The pane in a cast-iron stove door is held from the fire side. Clips alone would press on it at points, so a thin surround must spread their force. Two of these parts together go round one pane.

Datum: pane centre; depth from the glass seat in the casting.

- Pane: 511 × 314 × 5 mm, edged on both faces with 3 mm glass tape that should be squeezed to about 2.4 mm.
- Clips: undersides 10.7 mm above the seat. They reach in to x = ±249.5 and z = ±151.
- Recess in the casting: 517.8 × 320.8 mm, with some scatter.
- At least 400 × 220 mm of the pane must stay clear.
- The part may run 300 °C hotter than when fitted.
- 2,000 a year.

The depth settles the thickness: 10.7 mm less 5 mm of glass and two tapes of 2.4 mm leaves 0.9 mm. That is 0.91 mm DC01 sheet, laser-cut flat and painted.

Each part is an L, and the second is the same piece turned half round. A closed ring would throw away a 440 × 243 mm middle from every blank, while L shapes nest into each other. The bars are 36.5 mm wide and leave that same 440 × 243 mm in view. Where the two parts meet there is a 0.3 mm gap.

Together they measure 513 × 316 mm. That puts them 7 mm under each clip, with 2.4 mm of play a side in the recess. Heat adds 513 × 12 × 10⁻⁶ × 300, about 1.8 mm over the full length, so they cannot jam if they are centred before the clips are tightened.

The model, in FreeCAD:

```python
"""Glass frame. The origin is on the pane's centre line, but y = 0 is the face under the clips, 10.7 mm above the glass seat; the sheet lies on the -y side, toward the pane."""

import FreeCAD as App
import Part
from FreeCAD import Vector

GA20 = 0.91
WINDOW = (499, 302)
SIGHT = (440, 243)
GLASS_LAP = 6
GLASS_FRAME_LAP = GLASS_LAP + 1  # the frames stay clear of the cast seat, and have room to grow in it


def widened(size, by):
    return size[0] + 2 * by, size[1] + 2 * by


(w, h), (a, b) = (v / 2 for v in widened(WINDOW, GLASS_FRAME_LAP)), (v / 2 for v in SIGHT)
points = [(w, h), (-w, h), (-w, 0.3 - b), (-a, 0.3 - b), (-a, b), (w, b), (w, h)]
outline = Part.makePolygon([Vector(x, 0, z) for x, z in points])
frame = Part.Face(outline).extrude(Vector(0, -GA20, 0))
corners = [e for e in frame.Edges if abs(e.Length - GA20) < 1e-6 and e.CenterOfMass.z > h - 0.01]
frame = frame.makeFillet(4, corners)

result = frame
Part.show(result)
```
